Background: the upright post of an arm support swivels on the end of a level link. An adjusting screw runs down the middle of the swivel to a knob below. Design the swivel's axle; 200 are needed a year.

Requirements, with heights from the link's underside:
- Link, 0 to 16 mm: two needle bearings without inner rings, for a 12.7 mm shaft, 8 mm between centres.
- Washers of 12.9 mm bore lie on the link up to 18 mm and carry the weight. Another, 1 mm thick and 21 mm across, is to run under the link.
- Post: its foot is at 21 mm, with a 13 mm bore above. Two opposed M4 set screws enter 5 mm above the foot.
- The M5 screw passes through on the axis. Its knob pulls up against the axle's lower end with 145 N, which must not load the swivel.
- Tilting moment 10 N m; the axle must not drop out or lift out.

The M5 screw takes the centre, so the axle is a tube with a 5.3 mm bore, and nothing central can retain it. It drops in from above, and a circlip in an 11.5 mm groove holds the lower washer, with 0.3 mm of play under the link.

A collar 16.5 mm across fills the 3 mm between the washers and the post's foot. The knob's pull goes up through the tube and this collar into the post, so it never squeezes the link.

The needles run directly on the shaft. I turn it from 16MnCr5, case-harden it there and grind it to 12.69 mm. At the run-out groove under the collar, 10 N m / 176 mm³ gives 57 MPa. The upper spigot enters the post by 12 mm. Two drilled dimples, 4.1 mm across, take the set screws, so the post is held by shape as well as friction. Nickel covers the rest, with the ground faces masked.

The model, in build123d:

```python
"""Spindle. Origin in the link's underside. The adjusting screw pulls its collar against the post, so the swivel stays free."""

import math
from build123d import *

EDGE = 0.5  # chamfer on handled edges
SLIP = 0.02  # twice the play of the race in its needles, and of the spigot in the post's bore
LINK_BEARING = (12.7, 17.46, 7.94)  # B-85, full complement, in pairs: 1.25 kN on each from the tilting moment of 10 N m, against a static rating of about 9
RELIEF_W, RELIEF_DEPTH = 1, 0.2  # run-out of the grinding wheel at a shoulder
DRILL_POINT = 118
LINK_RISE = 20
LINK_H = 16
SEAT_WASHER = (12.9, 21, 1)  # steel: it bridges the bearing seat, and passes the weight into the link; bore, outside, thick
THRUST_T = 1  # the acetal washer that turns on it
NECK_D, NECK_H = 16.5, LINK_RISE - LINK_H - SEAT_WASHER[2] - THRUST_T
END_PLAY = 0.3  # between the link and the lower washer, so that the circlip cannot pinch the joint
POST_D = 24
POST_GAP = 5
POST_BORE = 13
LOCK_Z = 5
SPINDLE_IN, SPINDLE_TAIL, DIMPLE = 12, 3.3, (4.1, 1.3)  # each lock screw seats in a dimple: across, deep
CLIP_SHAFT = 12
CLIP_GROOVE = (11.5, 1.1)
ROD_D = 5
ROD_PLAY = 0.3
UP = (Align.CENTER, Align.CENTER, Align.MIN)
CUT = Mode.SUBTRACT


def tan(degrees):
    return math.tan(math.radians(degrees))


def turned(*outline):
    """A solid of revolution about z from its (diameter, z) outline."""
    with BuildPart() as piece:
        with BuildSketch(Plane.XZ):
            with BuildLine():
                Polyline(*[(d / 2, z) for d, z in outline], close=True)
            make_face()
        revolve(axis=Axis.Z)
    return piece.part


def ring(bore, outside, height):
    with BuildPart() as piece:
        Cylinder(outside / 2, height, align=UP)
        Cylinder(bore / 2, height, align=UP, mode=CUT)
    return piece.part


def relief(d, shoulder, way):
    """The room of the groove beside a shoulder at this z; the ground journal runs up from it (1) or down (-1)."""
    return turned(*[(across, shoulder + way * z) for across, z in ((d - 2 * RELIEF_DEPTH, 0), (d + 1, 0), (d + 1, RELIEF_W), (d - 2 * RELIEF_DEPTH, RELIEF_W))])


def drilled(d, depth):
    """The room of a blind hole that goes down from z = 0, and ends in the drill's point."""
    return turned((0, 0), (d, 0), (d, -depth), (0, -depth - d / 2 / tan(DRILL_POINT / 2)))


POST_FOOT, SPINDLE_COLLAR, RACE_END = LINK_H + POST_GAP, LINK_RISE - NECK_H, -END_PLAY - SEAT_WASHER[2]  # above the link's underside

race, spigot = LINK_BEARING[0] - SLIP / 2, POST_BORE - SLIP / 2
with BuildPart() as spindle:
    add(turned((0, -SPINDLE_TAIL), (CLIP_SHAFT, -SPINDLE_TAIL), (CLIP_SHAFT, RACE_END), (race, RACE_END + EDGE), (race, SPINDLE_COLLAR), (NECK_D, SPINDLE_COLLAR),
               (NECK_D, POST_FOOT), (spigot, POST_FOOT), (spigot, POST_FOOT + SPINDLE_IN), (0, POST_FOOT + SPINDLE_IN)))
    chamfer(spindle.faces().sort_by(Axis.Z)[-1].edges(), EDGE)
    add([relief(race, SPINDLE_COLLAR, -1), relief(spigot, POST_FOOT, 1)], mode=CUT)
    with Locations((0, 0, RACE_END - CLIP_GROOVE[1])):
        add(ring(CLIP_GROOVE[0], POST_D, CLIP_GROOVE[1]), mode=CUT)
    with Locations(*[Plane(origin=(0, side * POST_BORE / 2, POST_FOOT + LOCK_Z), z_dir=(0, side, 0)) for side in (-1, 1)]):
        add(drilled(*DIMPLE), mode=CUT)
    Hole((ROD_D + ROD_PLAY) / 2)

result = spindle.part
```
